- Turns with the focus ring of a rangefinder lens, moves the glass and pushes the camera's rangefinder roller. Datum: its rear face, where the roller bears 17 mm off the axis.
- Mount, outside: right-hand thread 36 mm, 0.5 mm deep, five starts, lead 5.4 mm.
- Glass carrier, inside: right-hand thread 32.6 mm, 0.5 mm deep, three starts, lead 3 mm. Its rear end moves from 4.9 to 3.3 mm ahead.
- Fixed key, 4 x 1 mm, reaching in to 14.7 mm radius: 13.2 to 14.2 mm ahead at infinity, 10.4 to 11.4 mm at near focus, 184 degrees on. It must stop the turn at both ends.
- The key's four screws, at 19.6 mm radius and up to 38 degrees either side of it, need a screwdriver from the front at both stops. Their heads end 15.2 mm ahead at infinity.
- Focus ring: 43.7 mm bore, which surrounds this part, and in it a 1 mm web with a 34.7 mm bore; M1.6 screws at 19.7 mm radius.
- 1.5 N m; 1,500 a year.

A flat rear rim serves as the cam: it is simply turned, and reads the same at every angle. The rim is 34.7 mm outside and 32.8 mm inside, so the roller's track at 17 mm radius lies on it.

I leave the brass bare, because both threads are lapped to their mates. They are cut in one chucking to stay concentric, with 1.1 mm of wall between their roots.

The 4.2 mm high window covers the key's 2.76 mm of travel and its 1 mm thickness, with about 0.2 mm to spare at each edge. Its two ends are the focus stops. About 163 degrees of wall remains beside it to join front and rear.

A 43.4 mm collar starts 15.5 mm ahead, 0.3 mm clear of the screw heads. Two notches, open at the collar's edge and cut in to 17.5 mm radius, let the screwdriver through at either stop. The four tapped holes for the focus ring stand in the collar that is left, and a short 34.66 mm spigot centres the ring.

The part in FreeCAD (millimetres):

```python
"""Cam sleeve."""

import FreeCAD as App
import Part
from FreeCAD import Vector
from math import asin, ceil, cos, floor, radians, sin, tan

CAM_AT_INFINITY = 7.5
FIT = 0.04
EDGE = 0.2
SCREW = 1.6
OUTER_HELIX, OUTER_LEAD, OUTER_STARTS, OUTER_TIP = 36, 5.4, 5, 0.384
INNER_HELIX, INNER_LEAD, INNER_STARTS, INNER_TIP = 32.6, 3, 3, 0.344
HELIX_DEEP, HELIX_ANGLE, ROOT_PLAY, LEAD_IN = 0.5, 30, 0.05, 0.6
OUTER_CORE, INNER_CORE = OUTER_HELIX - 2 * HELIX_DEEP, INNER_HELIX - 2 * HELIX_DEEP
FOCUS_THROW = 184  # infinity to 3.5 ft
CAM_TRAVEL = OUTER_LEAD * FOCUS_THROW / 360
MOUNT_L = 5.7
KEY_AT = 90
KEY_TRIM = 8
KEY_W = 4
KEY_SCREW_ANGLES = (19, 30)
KEY_REACH = KEY_SCREW_ANGLES[1] + KEY_TRIM
CAM_D, CAM_L, CAM_BORE, CAM_BORE_L, CAM_HELIX_END = 34.7, 4, 32.8, 2.5, 10
COLLAR_D, COLLAR_Z, COLLAR_T = 43.4, 15.5, 2
WINDOW_W, WINDOW_PLAY, DRIVER_WAY_R, DRIVER_WAY_W = 4.2, 0.2, 20.5, 6
FOCUS_SCREW_R = 19.7
FOCUS_SCREWS = (30, 150, 210, 330)
FOCUS_WEB_T = 1


def polar(radius, angle):
    return Vector(radius * cos(radians(angle)), radius * sin(radians(angle)), 0)


CAM_Z = CAM_TRAVEL - CAM_AT_INFINITY
WINDOW_Z = MOUNT_L - CAM_Z - WINDOW_PLAY
WINDOW_PAST = CAM_D / 2 * sin(radians(FOCUS_THROW / 2 - 90) + asin(KEY_W / CAM_D))  # its ends, beyond the axis
OUTER_FORM, INNER_FORM = (OUTER_TIP, HELIX_ANGLE, OUTER_LEAD, OUTER_STARTS), (INNER_TIP, HELIX_ANGLE, INNER_LEAD, INNER_STARTS)
CAM_OUTER_CUT = (OUTER_CORE - 2 * ROOT_PLAY, OUTER_HELIX, *OUTER_FORM, OUTER_LEAD / OUTER_STARTS / 2 - CAM_Z, CAM_L, CAM_HELIX_END)
CAM_INNER_CUT = (INNER_HELIX + 2 * ROOT_PLAY, INNER_CORE, *INNER_FORM, -CAM_Z, CAM_BORE_L, CAM_HELIX_END)


def section(*corners):
    """Half section of a turned piece as (radius, z). A corner is (diameter, z) or (diameter, z, chamfer);
    the outside runs from rear to front, then the bore runs back."""
    points, line = [complex(corner[0] / 2, corner[1]) for corner in corners], []
    for k, (point, corner) in enumerate(zip(points, corners)):
        ways = [points[k - 1] - point, points[(k + 1) % len(points)] - point]
        line += [point + way / abs(way) * corner[2] for way in ways] if corner[2:] else [point]
    return [Vector(point.real, 0, point.imag) for point in line]


def helix_grooves(root, crest, tip, angle, lead, starts, at, low, high):
    """The grooves of a thread, turn by turn."""
    way, pitch = 1 if crest > root else -1, lead / starts
    mouth = crest / 2 + 0.03 * way
    half = tip / 2 + abs(mouth - root / 2) * tan(radians(angle / 2))
    profile = Part.makePolygon([
        Vector(root / 2, 0, -tip / 2),
        Vector(mouth, 0, -half),
        Vector(mouth, 0, half),
        Vector(root / 2, 0, tip / 2),
        Vector(root / 2, 0, -tip / 2),
    ])
    helix = Part.Wire(Part.makeHelix(lead, lead, root / 2))
    turn = helix.makePipeShell([profile], True, True)
    steps = range(floor((low - lead - at) / pitch), ceil((high - at) / pitch) + 1)
    return [turn.translated(Vector(0, 0, at + step * pitch)) for step in steps]


CAM_SLEEVE = section((CAM_D, 0, 0.1), (CAM_D, CAM_L), (OUTER_HELIX, CAM_L + LEAD_IN), (OUTER_HELIX, CAM_HELIX_END), (CAM_D, CAM_HELIX_END),
                     (CAM_D, COLLAR_Z), (COLLAR_D, COLLAR_Z, EDGE), (COLLAR_D, COLLAR_Z + COLLAR_T, EDGE), (CAM_D - FIT, COLLAR_Z + COLLAR_T),
                     (CAM_D - FIT, COLLAR_Z + COLLAR_T + FOCUS_WEB_T, EDGE), (CAM_BORE, COLLAR_Z + COLLAR_T + FOCUS_WEB_T),
                     (CAM_BORE, CAM_HELIX_END), (INNER_CORE, CAM_HELIX_END - LEAD_IN), (INNER_CORE, CAM_BORE_L + LEAD_IN), (CAM_BORE, CAM_BORE_L), (CAM_BORE, 0))

outline = Part.makePolygon(CAM_SLEEVE + CAM_SLEEVE[:1])
sleeve = Part.Face(outline).revolve(Vector(0, 0, 0), Vector(0, 0, 1), 360)
for groove in helix_grooves(*CAM_OUTER_CUT) + helix_grooves(*CAM_INNER_CUT):
    sleeve = sleeve.cut(groove)

# The key passes through this window; its two ends are the focus stops.
window = Part.makeBox(COLLAR_D, COLLAR_D, WINDOW_W, Vector(-WINDOW_PAST, -COLLAR_D / 2, WINDOW_Z))
window.rotate(Vector(0, 0, 0), Vector(0, 0, 1), KEY_AT + FOCUS_THROW / 2)
sleeve = sleeve.cut(window)

# Notches let a screwdriver reach the key's screws at both stops.
way_outer, way_inner = DRIVER_WAY_R + DRIVER_WAY_W / 2, DRIVER_WAY_R - DRIVER_WAY_W / 2
end_left = polar(DRIVER_WAY_R, KEY_REACH) + polar(DRIVER_WAY_W / 2, KEY_REACH + 90)
end_right = polar(DRIVER_WAY_R, -KEY_REACH) + polar(DRIVER_WAY_W / 2, -KEY_REACH - 90)
arcs = [
    Part.Arc(polar(way_outer, -KEY_REACH), polar(way_outer, 0), polar(way_outer, KEY_REACH)),
    Part.Arc(polar(way_outer, KEY_REACH), end_left, polar(way_inner, KEY_REACH)),
    Part.Arc(polar(way_inner, KEY_REACH), polar(way_inner, 0), polar(way_inner, -KEY_REACH)),
    Part.Arc(polar(way_inner, -KEY_REACH), end_right, polar(way_outer, -KEY_REACH)),
]
driver_way = Part.Face(Part.Wire([arc.toShape() for arc in arcs])).extrude(Vector(0, 0, COLLAR_T))
driver_way.translate(Vector(0, 0, COLLAR_Z))
for angle in (KEY_AT, KEY_AT + FOCUS_THROW):
    sleeve = sleeve.cut(driver_way.rotated(Vector(0, 0, 0), Vector(0, 0, 1), angle))

for angle in FOCUS_SCREWS:
    screw_hole = Part.makeCylinder(SCREW / 2, COLLAR_T, polar(FOCUS_SCREW_R, angle) + Vector(0, 0, COLLAR_Z))
    sleeve = sleeve.cut(screw_hole)

result = sleeve
Part.show(result)
```
